- Holds one battery pack in a drone. The pack is strapped in on the bench, then slid into the bay from the front and later drawn out by hand.
- Datum: the bay's floor, on the middle of the tray's path, y = 0 at the pack's middle.
- Pack: 75 wide, 190 long, 63 high, 1.85 kg, warm in use. Its leads leave the upper front.
- Room: 85 wide, 75 high, from the door at y = -120 to the rear wall at y = 109. Screw heads take the top 2.5 within 38 of the middle. Two more stand 1.65 high on the floor, 19.5 from the middle, at y = ±72. At the rear, the floor's tabs and their screws reach forward to y = 104.5, within 27 of the middle and up to 20.5 high. The pack's plug, 27 x 13, hangs 20 down from the roof at y = -109, from 11 to 38 aside of the middle.
- Guide: a strip on the floor, 23 wide and 1.5 thick, from y = -118 to 95.
- Two straps round pack and tray, 20 wide and 1.2 thick, at y = ±45.
- A foam pad behind the pack, 4 thick when squeezed.
- Load: 3 g, or 54 N, any way. Screw ends line the bay, and the pack must touch no metal.
- 60 a year.

Nylon is tough, insulates and slides well on metal. Powder printing makes the cage in one piece, which sixty a year wouldn't repay in a mould.

- The tray is 82 mm wide, 228 long and 74.5 high. It fills the bay's length with 0.5 mm at each end, so door and rear wall stop it without a catch.
- Its deck stands 3 mm over the floor. That leaves 1.5 mm above the guide for the strap, which needs 1.2. Over the two screw heads on the floor it leaves 1.35, so the straps must lie flat and tight under the deck as the tray slides in.
- Six short runners, 0.4 mm clear of the guide, steer it. They leave gaps where the straps pass.
- The walls are 1.5 mm thick. The front one, 2.5 mm, holds the pack when the craft brakes, and is open above for the leads.
- Between the sides, 79 mm apart, the pack has 2 mm each way for the straps.
- Windows of 38 x 46 mm in the sides let air reach the pack. The openings in the deck add little, since they lie 1.5 mm above the guide, which is wider.
- A bar across the front, 5 x 7 mm, is the handle.

The part in CadQuery (millimetres):

```python
"""Pack tray. A pack is strapped into it on the bench. It slides in on its runners, is drawn out by the bar in front, and keeps the pack off all metal. z = 0 is the underside of the bay's floor, 1.5 below the face on which the tray slides"""

import cadquery as cq

BAY_H = 78
BAY_FRONT = -120
BAY_REAR = 110.5
BAY_T = 1.5
PACK = (75, 190, 63)
PACK_Z = 6
STRAP_Y = 45
STRAP_W = 20
PACK_TRAY_W, PACK_WALL, PACK_FRONT_WALL, PACK_TRAY_PLAY, PACK_HANDLE = 82, 1.5, 2.5, 0.5, (5, 10)  # play at each end and under the roof
GUIDE_W = 23
GUIDE_PLAY = 0.4
STOP_FITTED = 4

PACK_TRAY_ENDS, PACK_TRAY_TOP = (BAY_FRONT + PACK_TRAY_PLAY, BAY_REAR - BAY_T - PACK_TRAY_PLAY), BAY_H - BAY_T - PACK_TRAY_PLAY

(front, rear), half, inside, deck = PACK_TRAY_ENDS, PACK_TRAY_W / 2, PACK_TRAY_W / 2 - PACK_WALL, PACK_Z - PACK_WALL
start, end, middle = -PACK[1] / 2 - PACK_FRONT_WALL, PACK[1] / 2 + STOP_FITTED + PACK_WALL, PACK_Z + PACK[2] / 2

tray = (
    cq.Workplane("YZ", origin=(-half, 0, 0))
    .polyline([
        (front, BAY_T),
        (rear - 6, BAY_T),
        (rear, deck + 1),
        (rear, PACK_TRAY_TOP - 4),
        (rear - 6, PACK_TRAY_TOP),
        (start, PACK_TRAY_TOP),
        (front, BAY_T + PACK_HANDLE[1]),
    ])
    .close()
    .extrude(2 * half)
    .edges("|X").edges(">Z").fillet(3)
    .edges("|X").edges("<Z").edges(">Y").fillet(3)
    .edges("|X").edges("<Y").fillet(1)
    .cut(cq.Workplane("XY").box(2 * inside, 300, 200))
)

tub = (
    cq.Workplane("XY", origin=(0, start, deck))
    .box(2 * inside, end - start, PACK_Z + PACK[2] - deck, centered=(True, False, False))
    .cut(
        cq.Workplane("XY", origin=(0, -PACK[1] / 2, PACK_Z))
        .box(2 * inside, PACK[1] + STOP_FITTED, PACK[2], centered=(True, False, False))
    )
)

# the bar
bar = (
    cq.Workplane("XY", origin=(0, front, deck - 0.5))
    .box(2 * inside, PACK_HANDLE[0], BAY_T + PACK_HANDLE[1] - deck, centered=(True, False, False))
    .edges("|X").fillet(1.5)
)

# runners, each side of the guide and clear of the straps
runners = (
    cq.Workplane("XY", origin=(0, 0, BAY_T))
    .rarray(2 * (GUIDE_W / 2 + GUIDE_PLAY + 1), STRAP_Y + 31, 2, 3)
    .slot2D(38, 2, 90)
    .extrude(deck - BAY_T)
)

# air for the pack
air = (
    cq.Workplane("YZ", origin=(-half, 0, middle))
    .rarray(47, 1, 4, 1)
    .rect(38, 46)
    .extrude(2 * half)
    .edges("|X").fillet(8)
)

# for the pack's leads
leads = (
    cq.Workplane("XY", origin=(0, start, PACK_Z + 14))
    .box(2 * inside - 6, PACK_FRONT_WALL, PACK_TRAY_TOP, centered=(True, False, False))
    .edges("|Y").fillet(8)
)

strap_slots = (
    cq.Workplane("XY", origin=(0, 0, deck))
    .rarray(PACK[0] / 2 + inside, 2 * STRAP_Y, 2, 2)
    .rect(inside - PACK[0] / 2, STRAP_W + 2)
    .extrude(PACK_WALL)
)
floor_windows = (
    cq.Workplane("XY", origin=(0, 0, deck))
    .rarray(1, STRAP_Y, 1, 4)
    .rect(GUIDE_W - 4, 22)
    .extrude(PACK_WALL)
    .edges("|Z").fillet(6)
)

result = (
    tray.union(tub)
    .union(bar)
    .union(runners)
    .cut(air)
    .cut(leads)
    .cut(strap_slots)
    .cut(floor_windows)
)
```
